Two clamp levers rock on one pivot, either side of a grey iron rib 7.94 mm thick, in a hand plane made 2,000 times a year. From the rib's middle, each lever spans 4.07 to 9.6 mm, with a 6.03 mm bore opened at its outer face by a 90 degree countersink to 7.0 mm; the rib's hole is 5.99 mm, and the iron stands only a light press. Each lever pulls on the pivot with up to 2,140 N, centred no more than 8 mm from the rib's middle, and neither may come off or loosen when the other is slackened.

A single straight pin of 6.00 mm does both jobs: it is 0.01 mm tight in the rib and 0.03 mm free in the levers. Fixed in the rib, it lets one lever go slack while the other stays clamped.

Bending decides the steel. With the load 4.03 mm from the rib's face, 2,140 x 4.03 / 21.2 gives about 405 MPa. Annealed and drawn 23MnB4 yields at about 420 MPa, a thin reserve, but it is still soft enough to flare.

The light press alone can't be trusted to keep the levers on, so both ends are flared from 6 to 6.8 mm in the countersinks, with 0.1 mm left all round for rocking. Cone-shaped dimples, 4.4 mm across, let the ends spread on an orbital riveter after pressing. The pin is 19.8 mm long, so each end stands 0.3 mm proud. It is turned, ground and blackened first.

CAD program (FreeCAD, mm):

```python
"""Cap pivot. Pressed through the rib; its dimpled ends are then flared into the levers' countersinks."""

import FreeCAD as App
import Part
from FreeCAD import Vector

TONGUE = 7.94  # 5/16 inch; also the width of the rib between the cutters
GROOVE = TONGUE + 0.12  # the width of a cutter; the difference is room for glue
CUTTER_Y = (TONGUE + GROOVE) / 2  # from the rib's middle to the middle of a cutter
CAP_OUT = 1.6
AXLE_D = 6
FLARE_D, FLARE_RIM, DIMPLE_D = 6.8, 0.3, 4.4  # the wide ends keep the levers on the pin
AXLE_L = 2 * (CUTTER_Y + CAP_OUT + FLARE_RIM)

r, flare, dimple, end = AXLE_D / 2, FLARE_D / 2, DIMPLE_D / 2, AXLE_L / 2
half = [(r, end - FLARE_RIM - flare + r), (flare, end - FLARE_RIM), (flare, end), (dimple, end), (0, end - dimple)]

points = [Vector(x, 0, z) for x, z in [*half, *[(x, -z) for x, z in half[::-1]]]]
profile = Part.Face(Part.makePolygon([*points, points[0]]))
result = profile.revolve(Vector(0, 0, 0), Vector(0, 0, 1), 360)
Part.show(result)
```
